A pallet truck looks for pallets behind it with a small depth camera on the back of its sensor head, and the camera must aim 35° below the horizontal. The head's back is a flat upright sheet, 3 mm thick, with two 4.5 mm holes 20 mm apart on one level; its inside can be reached during assembly. The camera weighs 110 g, measures 120 x 28 mm on its mounting face and 27 mm in depth, and has two M4 threads 20 mm apart in the middle of that face. It should sit close above the two holes and keep its aim while the truck rolls over joints in the floor. 200 a year, painted with the head.

A strip with one bend gives the angle and nothing else is needed: 2 mm DC01, laser-cut and folded by 35°. It is 34 mm wide, which leaves metal beside both pairs of holes, and short enough to be stiff for a 110 g camera.

The lower leg lies flat on the head, from 8 mm below the holes to the bend 13 mm above them. The upper leg is 38 mm long and leans back, so the camera on it looks down. Its two 4.5 mm holes sit 26 mm from the bend. The 28 mm high camera then starts 12 mm from the bend and lies on flat sheet.

The camera's lower edge hangs only 6 mm above the line of the lower screws, so a screwdriver has hardly any room from behind. The lower holes are therefore 5.4 mm, for pressed-in M4 nuts, and the screws go in from inside the head.

The part in build123d (millimetres):

```python
"""Camera bracket. Tilts the fork camera down, so that it sees the fork tips and the pallet's pockets.

Drawn in its place on the truck: x runs forward, y to the left, z up from the floor.
The outside of the head's back lies at x = 100, and its two holes at z = 1735, 10 mm to each side of y = 0.
"""

import math
from build123d import *

SIDES = (1, -1)  # left, right
LEFT = (0, 1, 0)
CLEAR = {3: 3.4, 4: 4.5, 5: 5.5, 6: 6.6, 8: 9, 10: 11, 12: 13.5}
CLINCH = {4: (5.4, 7.9, 2), 5: (6.4, 8.7, 2), 6: (8.7, 11, 4)}  # self-clinching nuts: hole, body, height
HEAD_AFT = 100
HEAD_T = 2
CAMERA_SCREW = 10
REAR_CAMERA_Z = 1735
REAR_CAMERA_TILT = 35
REAR_KNEE = 1748
STRAP_W = 34


def sin(degrees):
    return math.sin(math.radians(degrees))


def cos(degrees):
    return math.cos(math.radians(degrees))


def tan(degrees):
    return math.tan(math.radians(degrees))


def polar(r, angle, centre=(0, 0)):
    return centre[0] + r * cos(angle), centre[1] + r * sin(angle)


def bearing_of(a, b):
    return math.degrees(math.atan2(b[1] - a[1], b[0] - a[0]))


def track(points, closed=False):
    """Lines through points (u, v); a third number rounds that corner."""
    spots, corners = [Vector(p[0], p[1]) for p in points], []
    for k, p in enumerate(points):
        here = spots[k]
        if len(p) < 3:
            corners.append((here, None, here))
            continue
        back, on = (spots[k - 1] - here).normalized(), (spots[(k + 1) % len(spots)] - here).normalized()
        half = back.get_angle(on) / 2
        reach = p[2] / tan(half)
        corners.append((here + back * reach, here + (back + on).normalized() * (p[2] / sin(half) - p[2]), here + on * reach))
    edges = []
    for k, (start, middle, end) in enumerate(corners):
        if middle is not None:
            edges.append(Edge.make_three_point_arc(start, middle, end))
        following = corners[(k + 1) % len(corners)][0]
        if (closed or k < len(corners) - 1) and (following - end).length > 1e-6:
            edges.append(Edge.make_line(end, following))
    return Wire(edges)


def outline(points):
    return Face(track(points, closed=True))


def beside(points, gap):
    """The same track, moved to its left by gap."""
    moved = []
    for k, p in enumerate(points):
        before = bearing_of(points[k - 1], p) if k else bearing_of(p, points[1])
        after = bearing_of(p, points[k + 1]) if k < len(points) - 1 else before
        turn = (after - before + 180) % 360 - 180
        spot = polar(gap / cos(turn / 2), before + turn / 2 + 90, p)
        moved.append((*spot, p[2] - gap * math.copysign(1, turn)) if len(p) > 2 else spot)
    return moved


def strip(points, thickness):
    """The section of a bent sheet that lies to the left of a track."""
    return outline(points + beside(points, thickness)[::-1])


CUT = Mode.SUBTRACT


def prism(plane, face, start, end, mode=Mode.ADD):
    """A sketch on a plane, extruded from start to end along its normal."""
    extrude(plane.offset(min(start, end)) * face, abs(end - start), dir=plane.z_dir, mode=mode)


def bosses(plane, spots, d, start, end, mode=Mode.ADD):
    discs = [plane.offset(min(start, end)) * Face(Wire.make_circle(d / 2, Plane((u, v, 0)))) for u, v in spots]
    extrude(discs, abs(end - start), dir=plane.z_dir, mode=mode)


def holes(plane, spots, d, start, end):
    bosses(plane, spots, d, start, end, CUT)


REAR_SEAT = Plane(Plane.XZ.from_local_coords(polar(26, 90 + REAR_CAMERA_TILT, (HEAD_AFT, REAR_KNEE))), x_dir=LEFT, z_dir=(-cos(REAR_CAMERA_TILT), 0, -sin(REAR_CAMERA_TILT))).offset(HEAD_T)

knee = (HEAD_AFT, REAR_KNEE)
with BuildPart() as bracket:
    prism(Plane.XZ, strip([(HEAD_AFT, REAR_CAMERA_Z - 8), (*knee, 2 * HEAD_T), polar(38, 90 + REAR_CAMERA_TILT, knee)], HEAD_T), -STRAP_W / 2, STRAP_W / 2)
    holes(Plane.YZ, [(s * CAMERA_SCREW, REAR_CAMERA_Z) for s in SIDES], CLINCH[4][0], HEAD_AFT - HEAD_T, HEAD_AFT)
    holes(REAR_SEAT, [(s * CAMERA_SCREW, 0) for s in SIDES], CLEAR[4], -HEAD_T, 0)

result = bracket.part
```
